The rear wheel of a crawler is unpowered and turns on a fixed drum bolted to a one-sided arm. Design the drum. Datum: the arm's flat seat, z toward the wheel.

- Arm: 20 mm pilot bore, 3.3 mm deep; four M5 threads on a 19 mm radius at 45°; a 3 mm dowel on that radius at 90°, standing out 4.5 mm.
- Wear sleeve, bore 79.8 mm and 15 mm long, pressed on from z = 13.
- Wheel: its bush has a thrust lip, 64 mm inside diameter, at z = 49.7.
- Fixed shaft: 14 mm, pressed in from outside, gripping only on a knurl from z = 44.3 out to its collar, with a 12 mm stub reaching from z = 39.2 in to z = 31.5; its 25 mm collar seats at z = 50.5, with a 3 mm dowel 9.7 mm off axis at 90°, standing out 8 mm. The shaft carries the holding magnet, which must face the floor and pulls toward it with 470 N at z = 43.
- Load at the tyre, z = 45 and radius 86 mm: 260 N sideways, 120 N of weight.
- Runs flooded in the sea; 150 a year.

Sideways skid and weight together bend the joint to the arm with 260 × 86 + 120 × 45 = 28 N m. Four M5 screws on a 19 mm radius take that, and the 260 N pulling outward, with about 0.4 kN on the worst one, so a neck of 52 mm against the arm is enough. The magnet's 470 N comes back up through the tyre, 2 mm farther out, and so adds only 1 N m to the joint.

The drum is turned from 6061 and anodised. Its outside steps up to 80.5 mm as a stop for the wear sleeve, then runs at 79.9 mm to the end.

No pressure acts across it, so it is hollowed from the outer end between 27 and 63 mm diameter, down to z = 17.5. That saves weight and lets the screw heads sit deep inside, within reach of a long key. The rim left outside 63 mm backs the bush's lip, and the 27 mm core grips the shaft.

The pilot centres the drum, and the two dowel holes set the shaft's angle to the arm.

The model, in CadQuery:

```python
"""Caster hub."""

import math
import cadquery as cq


def polar(r, angle, centre=(0, 0)):
    return centre[0] + r * math.cos(math.radians(angle)), centre[1] + r * math.sin(math.radians(angle))


def ring_of(count, r, start=0):
    return [polar(r, start + k * 360 / count) for k in range(count)]


DOWEL_D = 3
DOWEL_PLAY = 0.1
HOUSING_D = 79.9
HOUSING_END_X = 135.5
SLEEVE_X = 99
SLEEVE_D = 80.5
NOSE_D = 25
COLLAR_X = 136.5
SEAT_D = 14
SHAFT_DOWEL, SHAFT_DOWEL_DEPTH = (0, 9.7), 8.3  # it enters before the seat grips, and so aims the holding magnet at the floor
STUB_X = 117.5
WHEEL_X = 99
TYRE_W = 63
TYRE_EDGE = 0.5
WHEEL_MID_X = WHEEL_X + TYRE_EDGE + TYRE_W / 2
LEG_X = -45
CASTER_NECK_D, CASTER_PILOT_D, CASTER_PILOT_H, CASTER_GRIP = 52, 20, 3, 17.5
CASTER_BOSS_D, CASTER_HOLLOW_D = 27, 63
CASTER_SCREW_R = 19
CASTER_SCREWS, CASTER_DOWEL = ring_of(4, CASTER_SCREW_R, 45), (0, CASTER_SCREW_R)
CASTER_HUB_X = WHEEL_MID_X + LEG_X
CLEAR = {2: 2.4, 2.5: 2.9, 3: 3.4, 4: 4.5, 5: 5.5, 6: 6.6}
THREAD_DEPTH = {"hull": 11.5, "dowel": 6, "plate": 7.5, "window": 6, "bezel": 5, "pivot": 10, "rail": 7, "strap": 5, "tray": 8.5, "housing": 6, "post": 8.5,
                "disc": 6.5, "shoe": 8.5, "caster": 9, "bracket": 7.5, "tail": 6}


def level(z):
    return cq.Workplane("XY", origin=(0, 0, z))


def caster_hub_blank():
    neck, stub = SLEEVE_X - 2 - CASTER_HUB_X, STUB_X + 5 - CASTER_HUB_X
    shoulder, collar = SLEEVE_X - CASTER_HUB_X, COLLAR_X - CASTER_HUB_X
    pilot_r, neck_r, sleeve_r = (CASTER_PILOT_D - 0.05) / 2, CASTER_NECK_D / 2, SLEEVE_D / 2
    housing_r, nose_r, seat_r = HOUSING_D / 2, NOSE_D / 2, SEAT_D / 2
    bore_r = (SEAT_D - 1) / 2
    profile = [
        (bore_r, -CASTER_PILOT_H),
        (pilot_r - 0.5, -CASTER_PILOT_H), (pilot_r, -CASTER_PILOT_H + 0.5),
        (pilot_r, 0),
        (neck_r - 0.3, 0), (neck_r, 0.3),
        (neck_r, neck),
        (sleeve_r - 0.5, neck), (sleeve_r, neck + 0.5),
        # The end that a wheel runs on, from the wear sleeve's shoulder to the hole for the fixed shaft
        (sleeve_r, shoulder), (housing_r, shoulder),
        (housing_r, end - 0.8), (housing_r - 0.8, end),
        (nose_r, end),
        (nose_r, collar - 0.4), (nose_r - 0.4, collar),
        (seat_r + 0.6, collar), (seat_r, collar - 0.6),
        (seat_r, stub), (bore_r, stub),
    ]
    return cq.Workplane("XZ").polyline(profile).close().revolve(360, (0, 0), (0, 1))


end = HOUSING_END_X - CASTER_HUB_X

hollow = level(CASTER_GRIP).circle(CASTER_HOLLOW_D / 2).circle(CASTER_BOSS_D / 2).extrude(end - CASTER_GRIP)
screw_holes = level(0).pushPoints(CASTER_SCREWS).circle(CLEAR[5] / 2).extrude(CASTER_GRIP)
shaft_dowel_hole = (
    level(COLLAR_X - CASTER_HUB_X)
    .center(*SHAFT_DOWEL)
    .circle((DOWEL_D + DOWEL_PLAY) / 2)
    .extrude(-SHAFT_DOWEL_DEPTH)
)
caster_dowel_hole = level(0).center(*CASTER_DOWEL).circle((DOWEL_D + DOWEL_PLAY) / 2).extrude(THREAD_DEPTH["dowel"])

result = (
    caster_hub_blank()
    .cut(hollow)
    .cut(screw_holes)
    .cut(shaft_dowel_hole)
    .cut(caster_dowel_hole)
)
```
